A spin rinse dryer has plastic housings that sit in a welded steel frame with 1.5 mm of room on each side. I need a piece that fills this gap at each screw, so that tightening the screw doesn't pull the plastic wall across.

There are eight places, each with one horizontal M4 screw through the gap. Measured from the screw's axis, the two flat faces overlap from 7 mm below to 8 mm above at four of them, and from 9.5 mm below to 9.5 mm above at the others. The gap is open at the top. The housing is already in place when your piece goes in from there. At the first four places the screw is in too, and nobody should have to take it out again.

It carries only the screw's clamping force. Drips of water can reach it. We build 200 machines a year, so we need 1,600.

At four places the piece has to go in past a screw that is already there, so it is a small fork. A 4.2 mm slot runs in from one end and stops in a round seat on the screw's axis. It drops over the M4 thread from above with 0.1 mm to spare on each side, and then hangs on the screw.

The thickness is the gap itself, 1.5 mm. Polypropylene sheet of that thickness needs no further work on its faces, and drips don't harm it. A laser cuts the outline and slot in one pass, so 1,600 a year need no die.

The fork is 14 mm wide, which leaves a 4.9 mm prong on each side of the slot. It reaches 7 mm below the screw's axis, as far as the shorter faces do. Above the axis it reaches 11 mm, which gives the fitter a closed end to push on.

CAD program (FreeCAD, mm):

```python
"""Shim. Origin on the screw's axis; as fitted, x points up and z lies along the screw."""

import FreeCAD as App
import Part
from FreeCAD import Vector

SHIM_T, SHIM_W, SHIM_L = 1.5, 14, 18  # the housings clear the welded frame by a shim on each side
SLOT_R = 4.2 / 2

x0, x1 = -SHIM_W / 2, SHIM_L - SHIM_W / 2
y0, y1 = -SHIM_W / 2, SHIM_W / 2

outline = Part.makePolygon([
    Vector(0, -SLOT_R, 0),
    Vector(x0, -SLOT_R, 0),
    Vector(x0, y0, 0),
    Vector(x1, y0, 0),
    Vector(x1, y1, 0),
    Vector(x0, y1, 0),
    Vector(x0, SLOT_R, 0),
    Vector(0, SLOT_R, 0),
])
slot_end = Part.Arc(Vector(0, SLOT_R, 0), Vector(SLOT_R, 0, 0), Vector(0, -SLOT_R, 0)).toShape()

shim = Part.Face(Part.Wire(outline.Edges + [slot_end])).extrude(Vector(0, 0, SHIM_T))

result = shim
Part.show(result)
```
